- Frees the brake of a one-handed clamp: a finger presses it into the grip, and it pushes the brake's tail rearward.
- Datum: its pivot, a 4 mm pin; x forward, y up.
- Brake tail: a steel plate 10 mm wide, its front face at about x = -6.6, ending at y = -10.
- Finger: reaches the front of the grip from y = -28 to -66. Plan for 100 N there and about 700 N at the tail.
- A light spring, 4.5 mm across, pushes rearward with 2.5 N at (4, -5.7).
- Swing: 11° to release, and 20° free the other way, so that the brake can tilt further under load.
- It passes through a floor window 14.2 mm wide.
- 50,000 a year.

Getting 700 N from 100 N takes a ratio of about seven. The nose touches the tail some 7.4 mm below the pin, and the finger presses around 52 mm below it, so one lever does it without a linkage.

It is moulded in PA6-GF30, 13 mm wide, which leaves 0.6 mm a side in the window. A solid bar of that width would sink and warp, so it is hollowed from one flank, leaving a 2.6 mm floor and walls of about the same thickness. The hollow stops below the pin, where the material stays full round the 4.4 mm bore.

The nose is rounded by 6 mm, so it slides on the tail as both parts turn. The lower end sweeps rearward into a long button, nearly 70 mm below the lever's top, with a gently curved front for the finger. All of it pulls straight from a two-part mould.

The model, in FreeCAD:

```python
"""Release lever, drawn in the whole clamp's coordinates: X forward, Y up, with its pivot, the brief's datum, at RELEASE_AT."""

import math

import FreeCAD as App
import Part
from FreeCAD import Vector

DRAFT, CORE_DRAFT = 1, 0.6
PLAY = 0.2
RELEASE_PIN_D = 4
RELEASE_AT = (-98.3, -26)
RELEASE_HALF = 6.5
RELEASE_WALL = 2.6
RELEASE_TIP = [(-112, -91.5, 2), (-103, -91.5, 2)]
RELEASE = [(-94.3, -22, 3.9), (-101, -22, 3), (-105.2, -33.4, 6), (-103.2, -40, 5), (-108.5, -54, 10), *RELEASE_TIP, (-98, -68, 10), (-97.3, -52, 20), (-94.3, -37, 10)]
RELEASE_HOLLOW = [(-96.9, -31), (-100.8, -31), (-100.5, -40), (-105.9, -54.5), (-109.1, -89), (-105.1, -89), (-100.6, -68), (-99.9, -52), (-96.9, -37)]


def outline(corners, z, inset=0):
    """A polygon at height z through counterclockwise corners (x, y), rounded where they are (x, y, radius), then inset."""
    points = [Vector(c[0], c[1], z) for c in corners]
    bends = []
    for i, (corner, point) in enumerate(zip(corners, points)):
        u = (point - points[i - 1]).normalize()
        v = (points[(i + 1) % len(points)] - point).normalize()
        turn = math.atan2(u.cross(v).z, u.dot(v))
        radius = corner[2] - math.copysign(inset, turn) if len(corner) == 3 else 0
        trim = radius * math.tan(abs(turn) / 2)
        tip = point + (v - u) * (inset / math.sin(turn))
        middle = tip + (v - u).normalize() * (radius / math.cos(turn / 2) - radius)
        bends.append((tip - u * trim, middle, tip + v * trim, radius))

    last = bends[-1][2]
    edges = []
    for start, middle, end, radius in bends:
        edges.append(Part.LineSegment(last, start).toShape())
        if radius:
            edges.append(Part.Arc(start, middle, end).toShape())
        last = end
    return Part.Wire(edges)


def drafted(corners, z0, z1, angle=DRAFT):
    """A prism of the outline from z0 to z1, toward which it narrows by the draft."""
    inset = (z1 - z0) * math.tan(math.radians(angle))
    return Part.makeLoft([outline(corners, z0), outline(corners, z1, inset)], True, True)


pin_hole_r = RELEASE_PIN_D / 2 + PLAY
pin_hole = Part.makeCone(
    pin_hole_r,
    pin_hole_r - 2 * RELEASE_HALF * math.tan(math.radians(CORE_DRAFT)),
    2 * RELEASE_HALF,
    Vector(*RELEASE_AT, -RELEASE_HALF),
)

lever = (
    drafted(RELEASE, -RELEASE_HALF, RELEASE_HALF, CORE_DRAFT)
    .cut(drafted(RELEASE_HOLLOW, -RELEASE_HALF, RELEASE_HALF - RELEASE_WALL))
    .cut(pin_hole)
)

result = lever
Part.show(result)
```
